- Holds a centrifuge's lid shut. The closing lid pushes it aside, a spring returns it, and a solenoid or a hand cord releases it. It works at every run, all day. 2,000 a year.
- Datum: pivot, x right, z up, in mm.
- Posts: 5.94 mm pins at (0,0) and (0,−20); the second limits the turn. Their clips leave 3.2 mm for the catch.
- Lid's bar: x −1 to 1, top at z 35 when shut, coming from above. A window over it is 10 mm wide and 16 mm high.
- Solenoid: plunger of 47 g with a 3.6 mm fork and a 4 mm cross pin at (35,0); pulls straight down, 3.6 mm at most.
- Spring: 6 mm inside, 27 mm long as fitted, pushing left from (38,35).
- Switch: worked by a 3 mm press-in pin at (25,0).
- Cord: 1.5 mm, pulling left at (0,−30).
- Lifting the machine by its lid pulls the bar up with about 130 N. Knocks must not open the catch.

The bar pulls straight above the pivot, so even 130 N does not turn the catch. The hook reaches across the bar's full 2 mm. At 5.5° of turn its tip has moved 35 x sin 5.5° = 3.4 mm and clears the bar by about 0.9 mm. The ends of the curved slot set this turn. Above the hook a ramp, 29° from vertical, lets the descending bar push the catch aside.

A knock from below would throw the plunger's weight onto the right arm. The broad tail answers it: about 32 g at 53 mm against 48 g, with its pin, at 35 mm, both near 1,700 g mm.

The plunger moves straight while the arm swings, so its pin has a slot 5.8 mm long. A 5 mm spigot keeps the spring in place.

All this is one flat outline, laser-cut from 3 mm sheet that fits the plunger's fork. The 8 mm neck sees about 34 MPa: 130 x 7 / 32 in bending plus 130 / 24 in tension. Wear decides the steel: 16MnCr5 is case-hardened for hook and ramp, and the pivot bore is ground afterwards.

The part in build123d (millimetres):

```python
"""Catch, drawn lying flat: y here is the brief's z, and the thickness runs along z."""

from build123d import *

CATCH_T, CATCH_TURN, HOOK_Z, HOOK_TIP, STOP_Z, CORD_Z, LINK_X, SENSE_X = 3, 5.5, 35, -1.5, -20, -30, 35, 25
TAIL_X, TAIL_HALF = -72, 18  # the catch's tail balances the plunger against shocks
POST_D = 6
SPRING_Z = HOOK_Z
SPRING_X = (11, 38)


def rounded(*corners):
    """Adds to the open sketch a polygon from corners (x, y), or (x, y, fillet)."""
    face = Face(Wire.make_polygon([c[:2] for c in corners]))
    for x, y, r in (c for c in corners if len(c) > 2):
        face = face.fillet_2d(r, [face.vertices().sort_by_distance((x, y))[0]])
    add(face if face.normal_at().Z > 0 else -face)


back, top = SPRING_X[0], HOOK_Z + 10
with BuildPart() as catch:
    with BuildSketch():
        rounded((3, HOOK_Z, 0.8), (HOOK_TIP, HOOK_Z, 0.5), (HOOK_TIP, HOOK_Z + 2, 1), (3, top, 1), (back, top, 3),  # hook and ramp
                (back, SPRING_Z + 2), (back + 5, SPRING_Z + 2, 1), (back + 5, SPRING_Z - 2, 1), (back, SPRING_Z - 2),  # spigot for the spring
                (back, 5, 2), (LINK_X + 6, 5, 3), (LINK_X + 6, -4.1, 3), (back, -4.1, 2),  # arm for the switch pin and the plunger
                (back, CORD_Z - 5, 9), (-7, CORD_Z - 5, 6), (-7, -6, 2),  # arm for the stop and the release cord
                (-26, -6, 4), (-34, -TAIL_HALF, 4), (TAIL_X, -TAIL_HALF, 4), (TAIL_X, TAIL_HALF, 4), (-34, TAIL_HALF, 4), (-26, 6, 4), (-6, 6, 4), (3, HOOK_Z - 12, 5))
        Circle(POST_D / 2, mode=Mode.SUBTRACT)
        SlotArc(Edge.make_circle(-STOP_Z, start_angle=-90, end_angle=CATCH_TURN - 90), POST_D + 0.2, mode=Mode.SUBTRACT)
        with Locations((LINK_X, 0)):
            SlotOverall(5.8, 4.2, mode=Mode.SUBTRACT)
        with Locations((SENSE_X, 0), (0, CORD_Z)):
            Circle(1.5, mode=Mode.SUBTRACT)
    extrude(amount=CATCH_T)

result = catch.part
```
